- Fixed axle on which a robot's hand rolls. A drive shaft of 7.96 mm passes through its middle.
- Datum: the pitch axis, y outward along the hand.
- It is fixed in an aluminium block that ends at y = 7 and is 16 mm thick.
- A hardened bevel gear with a 14 mm bore, y = 14.8 to 34.5, turns on it slowly and thrusts outward against a 0.5 mm hard shim. The shim's thickness sets the mesh.
- A plastic bush, 10 mm outside and 8.5 mm long with a 1 mm flange, guides the drive shaft at the outer end.
- The hand's bore around the outer end is 22 mm.
- Peak load: 610 N across the axle. Its line passes through the datum, so the bending at any y up to the gear is 610 N × y.
- 100 a year, assembled from the outer end.

A hard gear turning slowly on a fixed axle suits bronze, which makes a separate bush needless. Everything is round about one axis, so it is turned from bar.

An M12 x 1 thread, 13 mm long, holds it in the block. It goes in with medium threadlocker, since the gear's drag could otherwise unscrew it when the hand rolls one way. The fine pitch leaves a wall round the 8.3 mm bore. A 14 mm collar seats on the block's face and squares the spindle up. The journal, 13.96 mm, starts at y = 14 and ends at a 21 mm head, which takes the gear's thrust through the shim and passes inside the hand's 22 mm bore.

The neck between collar and journal is 11 mm. It is bent most at y = 14: 610 N × 14 mm = 8.5 N m on a section modulus of 88 mm³, or 97 MPa. Drawn phosphor bronze carries that.

The head's end is bored to 10 mm for the plastic bush. A slot 3 mm wide across it takes a broad driver, since only that end can be reached.

CAD program (build123d, mm):

```python
"""Roll spindle, drawn along z, which is the brief's y, from the same datum. The bevel gear runs on it and thrusts against a hard shim under its head, whose thickness sets the mesh.
A push on the hand comes through the drive shaft and the plastic bush's flange onto the head."""

import math
from build123d import *

RUN = 0.04
END_PLAY = 0.1
EDGE = 0.5  # lead-in chamfer
BLOCK_Y = (-9, 7)
SIDE_TEETH = 32
CROWN_TEETH = 52
BEVEL_FACE = 5
ROLL_D, ROLL_NECK, ROLL_COLLAR = 14, 11, 1.5
ROLL_THREAD, ROLL_HEAD_Y, ROLL_HEAD, ROLL_SLOT = 12, 35, (21, 4), (3, 2)
WORM_SHAFT = 8


def rectangle(x0, y0, x1, y1, radius=0):
    return [(x0, y0, radius), (x1, y0, radius), (x1, y1, radius), (x0, y1, radius)]


def figure(plane, corners):
    """A sketch through corners (x, y) or (x, y, radius)."""
    with BuildSketch(plane) as sketch:
        Polygon(*[c[:2] for c in corners], align=None)
        for x, y, radius in (c for c in corners if len(c) > 2 and c[2]):
            fillet(sketch.vertices().sort_by_distance((x, y, 0))[0], radius)
    return sketch.sketch


def slab(plane, corners, height, mode=Mode.ADD):
    extrude(figure(plane, corners), abs(height), dir=plane.z_dir * math.copysign(1, height), mode=mode)


def rounds(plane, points, d, height, mode=Mode.ADD):
    with BuildSketch(plane) as sketch:
        with Locations(*points):
            Circle(d / 2)
    extrude(sketch.sketch, abs(height), dir=plane.z_dir * math.copysign(1, height), mode=mode)


def holes(plane, points, d, depth):
    """Holes along the plane's normal; a negative depth goes against it."""
    rounds(plane, points, d, depth, Mode.SUBTRACT)


def spun(outline, mode=Mode.ADD):
    """Revolves an outline of (radius, z) about Z."""
    revolve(figure(Plane.XZ, outline), Axis.Z, mode=mode)


def stepped(steps, bore=0, edge=EDGE, mode=Mode.ADD):
    """Revolves steps (diameter, z from, z to) round a bore, with a chamfer at each end."""
    outline = [p for d, z0, z1 in steps for p in ((d / 2, z0), (d / 2, z1))]
    (r0, z0), (r1, z1), r = outline[0], outline[-1], bore / 2
    inside = [(r + edge, z1), (r, z1 - edge), (r, z0 + edge), (r + edge, z0)] if bore else [(0, z1), (0, z0)]
    spun([(r0 - edge, z0), (r0, z0 + edge), *outline[1:-1], (r1, z1 - edge), (r1 - edge, z1), *inside], mode)


BEVEL_REACH = math.hypot(SIDE_TEETH, CROWN_TEETH) / 2
BEVEL_TOE = 1 - BEVEL_FACE / BEVEL_REACH
CROWN_FACE = BEVEL_TOE * (SIDE_TEETH / 2 + CROWN_TEETH / BEVEL_REACH)
ROLL_END = ROLL_HEAD_Y + END_PLAY + ROLL_HEAD[1]

face, head, journal = BLOCK_Y[1], ROLL_END - ROLL_HEAD[1], round(CROWN_FACE - 0.5)
with BuildPart() as spindle:
    stepped([(ROLL_THREAD, BLOCK_Y[0] + 1, face - 2), (ROLL_THREAD - 1.5, face - 2, face), (ROLL_D - RUN, face, face + ROLL_COLLAR), (ROLL_NECK, face + ROLL_COLLAR, journal),
             (ROLL_D - RUN, journal, head), (ROLL_HEAD[0], head, ROLL_END)], WORM_SHAFT + 0.3)
    holes(Plane.XY.offset(ROLL_END), [(0, 0)], WORM_SHAFT + 2, -9)
    slab(Plane.XY.offset(ROLL_END), rectangle(-ROLL_HEAD[0], -ROLL_SLOT[0] / 2, ROLL_HEAD[0], ROLL_SLOT[0] / 2), -ROLL_SLOT[1], Mode.SUBTRACT)  # for a broad driver

result = spindle.part
```
